Four arm tubes of an inspection drone meet in this piece, directly above the battery. Datum: aircraft centre, z up from the ground.

The tubes are 14 mm outside and 12 mm inside, lie on the diagonals at z 138, and end at radius 65. Body sleeves around them begin at radius 86.5. The battery is 75 mm wide, runs fore and aft, has its top at z 129.5 and needs 5 mm to swell. Two bulkheads at y ±42 support you at z 129.3, from x 42.6 to 55.8 on each side. Circuit boards stand on four M3 standoffs on a 30.5 mm square, starting at z 134.5; the underside of the lowest board is at z 148.5. Two 2.6 mm leads and a thin signal lead enter each tube from above. In the two front arms a 1.2 mm antenna lead joins them from below, at radius 56.5.

Worst loads act upward at radius 297: 64 N on one arm in a rough landing, or 35 N on all four in flight. 200 a year, and every gram counts.

The moment of one arm should run straight across to the opposite arm. Two crossing beams do that, each made of two webs 3 mm thick and 12 mm apart, with the leads dropping between them.

Over the battery only 12.2 mm of height is left, from z 134.5 to 146.7, which is 1.8 mm under the lowest board. Two webs there have 2 x 3 x 12.2²/6 = 149 mm³. The full 64 N x 297 mm gives 128 MPa, about half the yield of 6061-T6, before the corners add to it. Inside corners are therefore rounded 4 to 4.5 mm.

Each tube sits 21 mm deep in a bored socket of 14.2 mm, with 0.1 mm a side for glue. A shoulder behind it sets the depth.

A round floor, 1.5 mm thick and 60 mm across, holds the standoffs. I mill the frame from plate on both sides, then stand it on each diagonal to bore the sockets.

The model, in CadQuery:

```python
"""Centre frame. Carries each arm's bending moment straight across the body, over the pack"""

import math
import cadquery as cq

ARM_Z = 138
AZIMUTH = [225, 315, 135, 45]
SPAR_D = 14
SPAR_BORE = 12
SPAR_R = 65
SOCKET_BORE = SPAR_D + 0.2
DECK_Z = 134.5
RAIL_X = 39
BOSS_R, BOSS_W, BOSS_H = (63, 86), 18, 17.4  # the four sockets of the centre frame; a pair of webs joins each to the opposite one
BOSS_Z = ARM_Z - BOSS_H / 2
WEB_T, FRAME_CORNER, FLOOR_R, FLOOR_T, RELIEF_R = 3, 4.5, 30, 1.5, 4   # its round floor carries the boards; its underside is relieved for the pack
STACK = [(x, y) for x in (-15.25, 15.25) for y in (-15.25, 15.25)]   # the usual 30.5 mm square of flight controllers
STANDOFF_D = 4.2


def turn(body, angle):
    return body.rotate((0, 0, 0), (0, 0, 1), angle)


def inside(body, r):
    """The upright edges of a body within a radius."""
    return body.edges("|Z").filter(lambda e: math.hypot(e.Center().x, e.Center().y) < r + 1)


def cross(z, height):
    """Two crossed bars, along X and Y."""
    bar = (
        cq.Workplane("XY", origin=(0, 0, z))
        .rect(2 * BOSS_R[1], BOSS_W)
        .extrude(height)
        .edges("|Z").fillet(1.5)
    )
    return bar.union(turn(bar, 90))


def channel(start, z):
    """A rounded pocket between the webs of an arm along X."""
    return (
        cq.Workplane("XY", origin=(start, 0, z))
        .box(BOSS_R[0] - start, BOSS_W - 2 * WEB_T, BOSS_H, centered=(False, True, False))
        .edges("|Z").fillet(FRAME_CORNER)
    )


# 35 N on each rotor lifts it 2.3 mm and leaves the body's nylon shells, whose sleeves are glued round the tubes, under 8 MPa. Without the shells the webs bear 90 MPa, and an arm has 9 N/mm against its neighbours.
webs = inside(cross(BOSS_Z, BOSS_H), BOSS_W).fillet(FRAME_CORNER)
disc = cq.Workplane("XY", origin=(0, 0, DECK_Z)).circle(FLOOR_R).extrude(FLOOR_T)
floor = inside(cross(DECK_Z, FLOOR_T).union(disc), FLOOR_R).fillet(FRAME_CORNER)
frame = turn(webs.union(floor), 45)

trough = channel(BOSS_W / 2, DECK_Z + FLOOR_T)
window = channel(FLOOR_R, BOSS_Z)
for angle in AZIMUTH:
    frame = frame.cut(turn(trough, angle)).cut(turn(window, angle))

frame = frame.cut(
    cq.Workplane("XY", origin=(0, 0, BOSS_Z)).circle(BOSS_W / 2 - WEB_T).extrude(BOSS_H)
)

relief = (
    cq.Workplane("XY", origin=(0, 0, DECK_Z - BOSS_H / 2))
    .box(2 * RAIL_X, 2 * BOSS_R[1], BOSS_H)
    .edges("|Y").fillet(RELIEF_R)
)
frame = frame.cut(relief).cut(turn(relief, 90))

frame = frame.cut(
    cq.Workplane("XY", origin=(0, 0, DECK_Z)).pushPoints(STACK).circle(STANDOFF_D / 2).extrude(FLOOR_T)
)

bore, start = SOCKET_BORE / 2, BOSS_R[0] - FRAME_CORNER
socket = (
    cq.Workplane("XY", origin=(0, 0, ARM_Z))
    .polyline([
        (start, 0), (BOSS_R[1], 0), (BOSS_R[1], bore + 0.3), (BOSS_R[1] - 0.3, bore),
        (SPAR_R, bore), (SPAR_R, SPAR_BORE / 2), (start, SPAR_BORE / 2),
    ])
    .close()
    .revolve(360, (0, 0, 0), (1, 0, 0))
)
for angle in AZIMUTH:
    frame = frame.cut(turn(socket, angle))

result = frame
```
